One of two opposite-handed side members, 600 mm long, carries a feeder's track. Datum: entry end, top face, centre plane; places are (x, depth).

- Track plate on top: seven M5 screws, 32 off centre, x 18 to 582, 94 apart, into 20 x 12 x 5 nuts.
- Inside, parts 44 wide across the pair. M5: (115, 23), (395, 23), (480, 40), (520, 40). M6 spring screws, 12.5 Nm: (90, 23), (370, 23).
- Armature: two M5 at (178, 30) and (186, 43), adjustable 1.5 each way along a line rising 30° toward the exit.
- 6 mm setting pins: (55, 53), (395, 44). 1 mm gauge wire: (164, 22.6).
- A counterweight fills x up to 46 below depth 14. A frame plate stands 27 off centre below depth 38, up to x 410, notched to depth 52 round the armature's lower screw. From the plate a 14 mm post reaches inward at (59, 67), and other parts up to depth 51.8.
- Earth: a lead ends on the entry spring's seat, at (90, 23). From there this member earths the track plate.

Each spring screw brings 130 N and 4 Nm at 100 Hz. The track weighs up to 6 kg. 400 a year.

A constant section with nut slots over 600 mm suits extrusion: 6063-T6, sawn, milled and anodised. Turned end for end, the same bar serves the opposite hand.

A part anodised all over misses its earth: the film insulates it from the spring's seat and from the track plate. So two places are masked for anodising and stay bare: a 20 mm circle round the M6 hole at (90, 23) on the inner face, and the top face from x 8 to 28, under the first track screw. Milling them bare afterwards could leave a step in the top face, which the track plate would bridge without touching.

The head is 28 x 12 mm. Its nut channel has a 6 mm slot 32 off centre, and two ribs in the floor leave 5.5 mm of height, so the 5 mm nuts stay up under the lips. The inner chamber is open through a 4 mm slot, so the die needs no closed cavity.

Below hangs a 3 mm web, 22 to 25 off centre: against the inner parts and 2 mm from the frame plate.

Milling shapes the web. It starts at x 48, clear of the counterweight, and is 50 deep, with an ear to 58 round the entry pin, which would otherwise miss it. The last 65 mm taper up to the head. The armature's screws get 5.5 mm slots with 3 mm of travel, tilted 30°.

CAD program (FreeCAD, mm):

```python
"""Far profile, on the +y side of the centre plane. Its entry end lies at x = 30 and its top face at z = 113."""

from math import cos, radians, sin

import FreeCAD as App
import Part
from FreeCAD import Vector

CLEAR = {4: 4.5, 5: 5.5, 6: 6.6}
PIN_D, ENTRY_PIN, EXIT_PIN = 6.1, (85, 60), (425, 69)  # for two 6 mm setting pins, each through both plates and both webs
WEIGHT_PITCH = 40
PIVOTS = [(120, 90), (400, 90)]
ARMATURE_AT, MAGNET_TILT, GAP = (212, 76.5), 30, 1
ARMATURE_FRONT = 8
ARMATURE_PITCH = 15
ARMATURE_PLAY = 1.5
WIRE_D, WIRE_OFFSET = 4, 21  # hole for the 1 mm gauge wire
CARRIER_X, CARRIER_L, CARRIER_TOP = 30, 600, 113
WEB_SPAN, WEB_T, WEB_Z, WEB_START, WEB_R, TAPER_X = 44, 3, 63, 78, 3, 565
EAR_Z, EAR_X = 55, (92, 100)  # the web keeps its full depth round the entry pin
HEAD_IN, HEAD_OUT, HEAD_H, HEAD_WALL, HEAD_STEP = 14, 42, 12, 2, (5, 0.5)
HEAD_Z = CARRIER_TOP - HEAD_H
SLOT_Y, SLOT_W, CHANNEL_W, SIDE_SLOT_W = 32, 6, 14, 4
RIB_T, RIB_H, RIB_PITCH = 1.5, 2.5, 8.5
CARRIER_POSTS = [(145, 90), (425, 90)]
EXIT_X, EXIT_HOLE_H = 530, 10


def slanted(origin, angle, along, across):
    """A place on the side, along and across a line that rises by the angle."""
    c, s = cos(radians(angle)), sin(radians(angle))
    return origin[0] + along * c - across * s, origin[1] + along * s + across * c


def pair(pitch, middle=0):
    return middle - pitch / 2, middle + pitch / 2


POLE_AT = slanted(ARMATURE_AT, MAGNET_TILT, -ARMATURE_FRONT - GAP, 0)
HIGH_WIRE = slanted(POLE_AT, MAGNET_TILT, GAP / 2, WIRE_OFFSET)
ARMATURE_SCREWS = [slanted(ARMATURE_AT, MAGNET_TILT, 0, t) for t in pair(ARMATURE_PITCH)]
WEB_SCREWS = CARRIER_POSTS + [(x, WEB_Z + EXIT_HOLE_H) for x in pair(WEIGHT_PITCH, EXIT_X)]
WEB_HOLES = [(CLEAR[5], WEB_SCREWS), (CLEAR[6], PIVOTS), (PIN_D, [ENTRY_PIN, EXIT_PIN]), (WIRE_D, [HIGH_WIRE])]


def bar(y, z, width, height):
    """A rectangle of the section, from its low corner, over the length of the carrier."""
    return Part.makeBox(CARRIER_L, width, height, Vector(CARRIER_X, y, z))


def profile_section():
    """The far profile, in y and z: a nut channel on top, a second slot inward, the web below."""
    middle = HEAD_Z + HEAD_H / 2
    floor = HEAD_Z + HEAD_WALL
    inside_h = HEAD_H - 2 * HEAD_WALL
    head = bar(HEAD_IN, HEAD_Z, HEAD_OUT - HEAD_IN, HEAD_H).cut([
        bar(SLOT_Y - CHANNEL_W / 2, floor, CHANNEL_W, inside_h),
        bar(SLOT_Y - SLOT_W / 2, middle, SLOT_W, HEAD_H),
        bar(HEAD_IN + RIB_T, floor, WEB_SPAN / 2 - HEAD_IN - RIB_T, inside_h),
        bar(HEAD_IN, middle - SIDE_SLOT_W / 2, 2 * RIB_T, SIDE_SLOT_W),
        bar(HEAD_OUT - HEAD_STEP[0], HEAD_Z, *HEAD_STEP),
    ])
    ribs = [bar(y - RIB_T / 2, floor, RIB_T, RIB_H) for y in pair(RIB_PITCH, SLOT_Y)]
    web = bar(WEB_SPAN / 2, EAR_Z, WEB_T, HEAD_Z - EAR_Z)
    return head.fuse(ribs + [web]).removeSplitter()


def side_cutter(wire):
    return Part.Face(wire).extrude(Vector(0, HEAD_OUT, 0))


def side_polygon(*points):
    return Part.makePolygon([Vector(x, 0, z) for x, z in points + points[:1]])


def side_slot(place, separation, width, angle):
    """A slot on the side, centred on the place and turned by the angle."""
    def at(along, across):
        x, z = slanted(place, angle, along, across)
        return Vector(x, 0, z)

    half, r = separation / 2, width / 2
    return Part.Wire([
        Part.LineSegment(at(-half, -r), at(half, -r)).toShape(),
        Part.Arc(at(half, -r), at(half + r, 0), at(half, r)).toShape(),
        Part.LineSegment(at(half, r), at(-half, r)).toShape(),
        Part.Arc(at(-half, r), at(-half - r, 0), at(-half, -r)).toShape(),
    ])


end = CARRIER_X + CARRIER_L
profile = profile_section()

start_cut = side_cutter(side_polygon((CARRIER_X, EAR_Z), (WEB_START, EAR_Z), (WEB_START, HEAD_Z), (CARRIER_X, HEAD_Z)))
corner = [e for e in start_cut.Edges
          if e.CenterOfMass.x > WEB_START - 0.01 and e.CenterOfMass.z > HEAD_Z - 0.01]
start_cut = start_cut.makeFillet(WEB_R, corner)  # the cutter's corner

cuts = [
    start_cut,
    side_cutter(side_polygon((EAR_X[0], EAR_Z), (end, EAR_Z), (end, HEAD_Z), (TAPER_X, WEB_Z), (EAR_X[1], WEB_Z))),
]
for d, places in WEB_HOLES:
    for x, z in places:
        cuts.append(Part.makeCylinder(d / 2, HEAD_OUT, Vector(x, 0, z), Vector(0, 1, 0)))
for place in ARMATURE_SCREWS:
    cuts.append(side_cutter(side_slot(place, 2 * ARMATURE_PLAY, CLEAR[5], MAGNET_TILT)))

# Anodised, but masked bare in two places for the earth: 20 mm round the first pivot on the inner face, and the top face from x = 38 to 58
result = profile.cut(cuts).removeSplitter()
Part.show(result)
```
